The operator of a small trencher sits astride a box beam. This part carries the right foot, and is stepped on when mounting.

- Datum: the corner where the beam's right flank meets the rear face of a cross tube. The flank runs rearward, the tube's face outward, square to it.
- Both faces are flat steel and free for joining: the flank for 800 mm, the cross tube's face for 350 mm.
- The seat's centre is 813 mm behind the datum. The boot rests anywhere from 50 to 500 mm behind it and needs 120 mm of width.
- Load: a 110 kg person standing on the outer edge.
- Mud and rain; no sharp corner where a leg passes.
- Yearly need: 1,000.

Two faces at right angles are on offer, so I weld the plate along both and need no bracket beneath it. It is a flat laser-cut piece of 6 mm S355, 735 mm along the beam and 160 mm wide.

One corner is cut off. The weld that joins the beam to the cross tube runs down through the datum. A square corner would sit on it and hold the plate off one of the faces by the full leg of that weld. The cut takes 10 mm along each edge, which clears any weld with legs under 10 mm, so the plate lies close against both faces.

The worst load is 1,100 N on the outer edge, 160 mm from the beam. Spread over about 320 mm of plate, that gives 176,000 N mm / 1,920 mm³ = 92 MPa. In 3 mm sheet it would be four times as much, 367 MPa, which is above the steel's yield of 355.

The full width runs for 510 mm, just past the rearmost boot position. Behind that the outer edge tapers to a 10 mm end, with a 60 mm radius where the taper starts, so no square corner stands out beside the operator's leg.

The top is gritted, because a muddy boot can slip on smooth painted steel when mounting. Once the plate is welded in, coarse aluminium oxide grit, about 1 mm, is strewn into the wet paint, and a second coat binds it. It covers the whole top, the taper too, since a boot can also land there when mounting.

The model, in FreeCAD:

```python
"""Foot plate, drawn upside down: origin at the datum, x forward, y outward to the right, z down."""

import FreeCAD as App
import Part
from FreeCAD import Vector

THIN = 6
FOOT_L = 735
FOOT_W = 160
FOOT_TAPER = 205
CORNER_R = 60
WELD_CUT = 10  # clears the weld between the beam and the cross tube

outline = Part.makePolygon([
    Vector(-WELD_CUT, 0, 0),
    Vector(-FOOT_L, 0, 0),
    Vector(-FOOT_L, 10, 0),
    Vector(FOOT_TAPER - FOOT_L, FOOT_W, 0),
    Vector(0, FOOT_W, 0),
    Vector(0, WELD_CUT, 0),
    Vector(-WELD_CUT, 0, 0),
])
plate = Part.Face(outline).extrude(Vector(0, 0, THIN))  # the top, at z = 0, gets grit in its paint

corner = Vector(FOOT_TAPER - FOOT_L, FOOT_W, THIN / 2)
corner_edge = min(plate.Edges, key=lambda e: e.CenterOfMass.distanceToPoint(corner))
result = plate.makeFillet(CORNER_R, [corner_edge])

Part.show(result)
```
